- Houses the mains terminals of a motor's cooling blower; 400 a year.
- Datum: centre of the underside; x along the motor, y across, z up.
- Stands on a pad 58 x 74 with a flat gasket between, held by four M4 screws on 36 x 58.
- Blower cable, 6 mm, comes up at (-16, 0) through a grommet made for a 12 mm hole in a 4 mm panel.
- Terminal strip: 16.5 x 47, 13 high, centred at (3, 0), with M2.5 screws at (3, ±16). Its wires loop up to 20 mm above the floor.
- Earth screw M4 at (7, 30).
- Mains cable gland M16 x 1.5 on the -y side; its sealing ring is Ø20.
- A flat lid with a gasket closes the top.
- Dust and splashed coolant, IP54.

At 400 a year a small box with threads on three faces is cheapest milled from a block of 6061-T6; no mould has to be paid for.

The outside is 66 x 82 x 33. The floor is 4 mm, as the grommet asks. The walls are 5 mm, which gives the M16 x 1.5 gland just over three turns. That leaves a room of 56 x 72 x 29, enough for the strip and the wire loops above it.

The room's corners are cut off at a slant, so each keeps solid metal for an M4 lid screw with 8 mm of hold. These screws stand on 56 x 72, outside the room, so their holes cannot leak into it. Inner corners have a 6 mm radius, which suits a stout cutter at this depth. The gland's centre is 19 above the underside, so its 20 mm ring lands fully on the flat wall.

The part in OpenSCAD (millimetres):

```openscad
// Terminal box.

$fn = 96;
eps = 0.01;

CLEAR = 4.5;  // M4
PITCH = 0.7;  // M4
BOX_L = 66;
BOX_W = 82;
BOX_H = 33;
BOX_CORNER = 4;
BOX_WALL = 5;
BOX_FLOOR_T = 4;
BOX_POST = 10;
BOX_ROOM_R = 6;
BOX_SCREWS = [36, 58];
LID_SCREWS = [56, 72];
ENTRY_D = 16;
ENTRY_Z = 19;
GROMMET_AT = [-16, 0];
GROMMET_D = 12;
STRIP_X = 3;
BOX_EARTH_AT = [7, 30];
TERMINAL_STRIP_POLES = 6;  // poles
TERMINAL_STRIP_PITCH = 8;  // pitch

function grid_of(sizes) =
    [for (s = [[1, 1], [-1, 1], [-1, -1], [1, -1]]) [s[0] * sizes[0] / 2, s[1] * sizes[1] / 2]];

function slope(length, angle) = length * tan(angle);

// How deep the tap and the full drill go for a screw that reaches so far in.
function tap_depths(engaged, pitch) = [engaged + 1.6 * pitch, engaged + 3.3 * pitch];

// A blind tapped hole from z = 0 downward, with the drill's point.
module tapped(d, engaged, pitch = PITCH) {
    depths = tap_depths(engaged, pitch);
    thread = depths[0];
    drilled = depths[1];
    core = (d - pitch) / 2;
    rotate_extrude()
        polygon([
            [0, 1], [d / 2, 1], [d / 2, -thread], [core, -thread],
            [core, -drilled], [0, -drilled - slope(core, 20)]
        ]);
}

STRIP_SCREWS = [for (side = [1, -1])
    [STRIP_X, side * TERMINAL_STRIP_PITCH * (TERMINAL_STRIP_POLES - 2) / 2]];
LID_SCREW_IN = 8;

// The inside of the box; each corner is left full for a lid screw.
module box_room() {
    l = BOX_L - 2 * BOX_WALL;
    w = BOX_W - 2 * BOX_WALL;
    offset(r = BOX_ROOM_R) offset(delta = -BOX_ROOM_R)
        hull() {
            square([l - 2 * BOX_POST, w], center = true);
            square([l, w - 2 * BOX_POST], center = true);
        }
}

// A round hole through the floor.
module floor_hole(r) {
    translate([0, 0, -eps])
        cylinder(r = r, h = BOX_FLOOR_T + 2 * eps);
}

module box() {
    difference() {
        linear_extrude(BOX_H)
            offset(r = BOX_CORNER)
                square([BOX_L - 2 * BOX_CORNER, BOX_W - 2 * BOX_CORNER], center = true);
        translate([0, 0, BOX_FLOOR_T])
            linear_extrude(BOX_H)
                box_room();
        for (p = grid_of(LID_SCREWS))
            translate([p[0], p[1], BOX_H])
                tapped(4, LID_SCREW_IN);
        for (p = grid_of(BOX_SCREWS))
            translate(p) floor_hole(CLEAR / 2);
        translate(GROMMET_AT) floor_hole(GROMMET_D / 2);
        for (p = STRIP_SCREWS)
            translate(p) floor_hole(1.25);
        translate(BOX_EARTH_AT) floor_hole(2);
        translate([0, -BOX_W / 2 - eps, ENTRY_Z])
            rotate([-90, 0, 0])
                cylinder(d = ENTRY_D, h = BOX_WALL + 1 + eps);
    }
}

box();
```
